- Keeps rain and wash water out of a flight controller's metal case, between its rim and a flat lid.
- Datum: centre of the rim's top face, in mm.
- Rim: about 89.5 square outside. The opening is 82 square, but in each corner a land reaches in to ±36 for an M3 screw at ±40.5, ±40.5.
- Lid: flat, 90 square, drawn down by the four screws to a gap of 1.2.
- A computer 60 square hangs from the lid through the opening.
- A separate membrane vent keeps the pressure inside equal to that outside.
- Hosed down daily; opened only for repair.
- 2,000 a year.

With no pressure to hold, a flat gasket will do if it is soft and unbroken all the way round. EPDM stands water and weather. It should be about 40 Shore A: the lid's screws are 81 mm apart with none between them, and the common sheet of 60 to 70 Shore A would bow the lid and lose most of its squeeze halfway along the two sides that run across the lid's cooling fins. At 2,000 a year it is cut from sheet on a steel-rule die, which makes the outline, window and holes in one stroke.

The sheet is 1.5 mm thick, so a 1.2 mm gap squeezes it by a fifth. Rubber alone wouldn't stop the lid at that gap: at the usual 1 N m the four screws pull with about 6.7 kN, where a fifth needs less than 2 kN, so they would crush the corners. Each screw therefore passes through a stainless steel sleeve 5.5 mm outside, 3.2 mm inside and 1.2 mm long, on which the lid comes to rest. The sleeves are dropped into the gasket's four holes before the lid goes on. The outline is 91 mm square and covers the whole rim with a little over. The window follows the opening, but 0.5 mm inside it, so the narrow rim stays covered if the gasket is laid slightly off. That leaves a strip 5 mm wide along the sides.

In the corners the rubber widens over the lands, and the holes, 5.5 mm wide, fit round the sleeves, so that the screws hold the gasket in place.

CAD program (OpenSCAD, mm):

```openscad
// Case gasket.

$fn = 96;

CASE_HALF = 45;
CASE_GASKET = [CASE_HALF + 0.5, 1.5];
SLEEVE_D = 5.5;  // a steel sleeve round each screw, 1.2 long, stops the lid

half = CASE_GASKET[0];
t = CASE_GASKET[1];
eps = 0.01;

module case_screws() {
    for (a = [-1, 1], b = [-1, 1])
        translate([a * (CASE_HALF - 4.5), b * (CASE_HALF - 4.5)])
            children();
}

module case_room(by = 0) {
    a = CASE_HALF - 4 - by;
    b = CASE_HALF - 9 - by;
    quarter = [[a, b - 1], [b, b], [b - 1, a]];

    // 1.5 on the outer corners, 3 on the inner ones
    offset(r = 1.5) offset(delta = -1.5)
        offset(r = -3) offset(delta = 3)
            polygon([
                for (turn = [0 : 90 : 270], p = quarter)
                    [p[0] * cos(turn) - p[1] * sin(turn),
                     p[0] * sin(turn) + p[1] * cos(turn)]
            ]);
}

difference() {
    linear_extrude(t)
        offset(r = 3)
            square(2 * (half - 3), center = true);

    translate([0, 0, -eps])
        linear_extrude(t + 2 * eps) {
            case_room(0.5);
            case_screws() circle(d = SLEEVE_D);
        }
}
```
